One of these in front and one behind clamp the four flat bars of a 1,000 A busbar tee, and lead heat and earth-fault current into the housing's side plates; we need 1,000 a year. From the tee's centre, the insulated stack's face lies 12.75 mm out, carries 80 mm high bars and is flat for 196 mm each way; M5 draw bolts at 2 kN cross it 45.5 mm above and below, at 72 and 170 mm each way, plus one at bottom centre. After clamping, each side plate slides in from outside with shelves 51 mm above and below, starting 60.8 mm out, and fasteners 69 mm out: above, M5 bolts at 91, 108 and 125 mm and 4.8 mm rivets at 170 mm each way; below, rivets at 0, 85 and 170 mm. Those holes may stray 0.45 mm, nobody may shim, the film settles with time, and a short circuit pushes outward with 27 N per mm of length.

The wall must press on a thin stack and also reach shelves 48 mm further out, so it is a channel: a web on the bars and two flanges. That section is constant, which suits extrusion in 6063-T6. Tin keeps the earth contacts sound.

The 380 mm length sees 27 x 380 = 10.3 kN in a fault, against 18 kN from nine bolts. Between bolt rows 91 mm apart, the 5 mm web sees (27 x 91/4 - 27 x 80/8) / (5²/6) = 83 MPa, and I estimate 125 at the wall's ends, against a yield of 170. At 3 mm it would see 230.

The web's face is crowned 0.25 mm over the bars' 80 mm. Pulled flat, it acts as a leaf spring and follows the film as it settles. Extrusions are commonly allowed about 0.3 mm out of flat over this width, which could swallow the crown, so the drawing must hold it between 0.1 and 0.4 mm.

The flanges are 3 mm thick, and 5 mm where they lie on the shelves. A bevel at each tip leads them over the shelf. Their 6 mm holes leave 0.5 mm round the bolts and 0.6 mm round the rivets, more than the 0.45 mm scatter. The holes are symmetrical end to end, so one part serves front and rear.

The model, in CadQuery:

```python
"""Main stack wall."""

import math

import cadquery as cq

SIDES = (-1, 1)
MAIN_ARM = 400  # centre to the bars' tips
WALL = 3
SHELF_TOP = 51
BOLT_Y = 69
HEAD_SLOT = 10.4  # width of a slot in the side plate, behind each shelf and centred on the fasteners
SHELF_EDGE = BOLT_Y - HEAD_SLOT / 2 - WALL
BAR_WIDTH = 80
BAR_THICK = 4.5  # 2.8 A/mm2
WRAP = 0.5  # two layers of polyester film round each bar
PATCH = 0.5
LINER = 0.5
STACK_PITCH = BAR_THICK + 2 * WRAP + PATCH
STACK_FACE = 2 * STACK_PITCH + PATCH / 2
WALL_FACE = STACK_FACE + LINER
WALL_PLATE = 5  # thickness where it bears on the stack
WALL_SEAT = WALL_FACE + WALL_PLATE
WALL_CROWN = 0.25  # over the bars' width; drawn free
WALL_RADIUS = 1.2
WALL_PAD = 5  # each flange is thicker where it lies on the shelf
WALL_TOP = SHELF_TOP + WALL_PAD
WALL_REACH = BOLT_Y + 7.5
WALL_LEAD = (3, 1.5)  # leads it over the shelf; pulling the crown flat also opens each flange by 0.6
WALL_HOLE = 6  # 0.5 round an M5 bolt and 0.6 round a rivet: more than the side plates' holes stray
WALL_BACK = 210  # from the tip
MAIN_WALL_END = MAIN_ARM - WALL_BACK
DRAW_Z = 45.5
DRAW_FIRST, DRAW_BACK = 72, 20  # from the tee's centre and from the wall's end
MAIN_DRAWS = [(0, -DRAW_Z), *[(way * x, edge * DRAW_Z) for way in SIDES for edge in SIDES
                              for x in (DRAW_FIRST, MAIN_WALL_END - DRAW_BACK)]]
RIVET_PITCH = 85
BOTTOM_TIES = [k * RIVET_PITCH for k in range(-2, 3)]
TOP_TIES = [-2 * RIVET_PITCH, 2 * RIVET_PITCH]
CLEAT_BOLTS = [91, 108, 125]  # the M5 bolts in the upper flange, from the tee's centre
RUN_CLEAT_BOLTS = [way * x for way in SIDES for x in CLEAT_BOLTS]
MAIN_WALL_ROWS = ([*TOP_TIES, *RUN_CLEAT_BOLTS], BOTTOM_TIES)  # the holes in the upper and the lower flange
BOLT_HOLE = 5.5


def both_edges(half):
    """An outline from its half at +z."""
    return [*half, *[(y, -z) for y, z in reversed(half)]]


def shelf_holes(diameter, upper, lower):
    """Drills on the bolt line, through the upper and the lower shelf or flange."""
    drills = cq.Workplane("XY")
    for z, row in ((SHELF_TOP, upper), (-SHELF_TOP, lower)):
        drills = drills.union(
            cq.Workplane("XY", origin=(0, 0, z))
            .pushPoints([(x, BOLT_Y) for x in row])
            .circle(diameter / 2)
            .extrude(WALL_PAD + 0.5, both=True)
        )
    return drills


def wall_profile(start, end):
    """A sawn length of the aluminium extrusion, along x."""
    under, (lead, rise) = WALL_TOP - WALL, WALL_LEAD
    crown = BAR_WIDTH ** 2 / (8 * WALL_CROWN)
    corner = (WALL_FACE + crown - math.sqrt(crown ** 2 - WALL_TOP ** 2), WALL_TOP)
    outline = both_edges([
        corner, (WALL_REACH, WALL_TOP), (WALL_REACH, SHELF_TOP + rise), (WALL_REACH - lead, SHELF_TOP),
        (SHELF_EDGE, SHELF_TOP), (SHELF_EDGE - (under - SHELF_TOP), under), (WALL_SEAT, under)])
    return (
        cq.Workplane("YZ", origin=(start, 0, 0))
        .polyline(outline)
        .threePointArc((WALL_FACE, 0), corner)
        .close()
        .extrude(end - start)
        .edges("|X")
        .fillet(WALL_RADIUS)
    )


draw_holes = cq.Workplane("XZ").pushPoints(MAIN_DRAWS).circle(BOLT_HOLE / 2).extrude(-WALL_REACH)

result = (
    wall_profile(-MAIN_WALL_END, MAIN_WALL_END)
    .cut(shelf_holes(WALL_HOLE, *MAIN_WALL_ROWS))
    .cut(draw_holes)
)
```
